- Insulates one slot of a motor's stator core from the wires in it.
- Slot, measured from the motor's axis: starts at radius 51.4, where it is 4.78 wide; each flank leans out 5°; it ends in a round bottom of radius 3.78 centred at 67.5. The core is 240 long.
- Contents: 77 enamelled wires of 0.9 mm, pulled in by hand or machine.
- A separate wedge closes the slot's inner end and needs to lap this piece by nearly 3 mm.
- 400 V class winding, class H, later soaked in varnish.
- Every square millimetre taken here is lost to copper.
- 108,000 a year.

The liner has to be thin, tough against sliding wires and sound at winding heat. I use PEEK film 0.25 thick. Its strip is about 44 mm wide when flat, so it takes 11 of the slot's 122 mm². Film twice as thick would take twice that from the copper.

The strip is die cut and formed hot to the slot's own shape, with straight flanks and a round bottom. A formed liner lies against the steel and leaves no folds for the wires to catch.

It is 246 long, so 3 mm stands out at each end of the core. That keeps the wires off the sharp edge of the end sheet and lengthens the path over the surface. The legs stop at radius 51.5, just short of the slot's end, so the wedge can lap them.

Class H means 180 °C, and PEEK is rated above 200 °C in long service. PPSU film would form as well and costs several times less, but it is rated for only about 160 °C, some 20 °C short. A liner takes only about 3.5 g of film, so I accept the dearer one. Ageing at class H temperature is still to be tested.

The model, in CadQuery:

```python
"""Slot liner, formed hot from PEEK film."""

from math import cos, radians, sin, tan
import cadquery as cq

DRAFT = 1.5
CORE_L = 240
SLOTS = 36
TOOTH = 4.2
SLOT_FROM = 51.4
SLOT_CENTRE = 67.5
SLOT_ANGLE = 360 / SLOTS
SLOT_R = SLOT_CENTRE * sin(radians(SLOT_ANGLE / 2)) - TOOTH / 2
LINER_T, LINER_CUFF, LINER_FROM = 0.25, 3, SLOT_FROM + 0.1


def lean(height, angle=DRAFT):
    return height * tan(radians(angle))


def slot_flank(inset, radius):
    """Half the width of a slot at that radius, less inset."""
    return lean(radius, SLOT_ANGLE / 2) - (TOOTH / 2 + inset) / cos(radians(SLOT_ANGLE / 2))


def slot_shape(inset, start):
    """A stator slot along +X between parallel teeth, less inset on flanks and bottom, from radius start."""
    r, half, flank = SLOT_R - inset, radians(SLOT_ANGLE / 2), slot_flank(inset, start)
    x, y = SLOT_CENTRE - r * sin(half), r * cos(half)
    return (
        cq.Workplane("XY")
        .moveTo(start, -flank)
        .lineTo(x, -y)
        .threePointArc((SLOT_CENTRE + r, 0), (x, y))
        .lineTo(start, flank)
        .close()
    )


outer, inner = slot_shape(0, LINER_FROM), slot_shape(LINER_T, LINER_FROM - 1)
length = CORE_L + 2 * LINER_CUFF

result = outer.extrude(length).cut(inner.extrude(length))
```
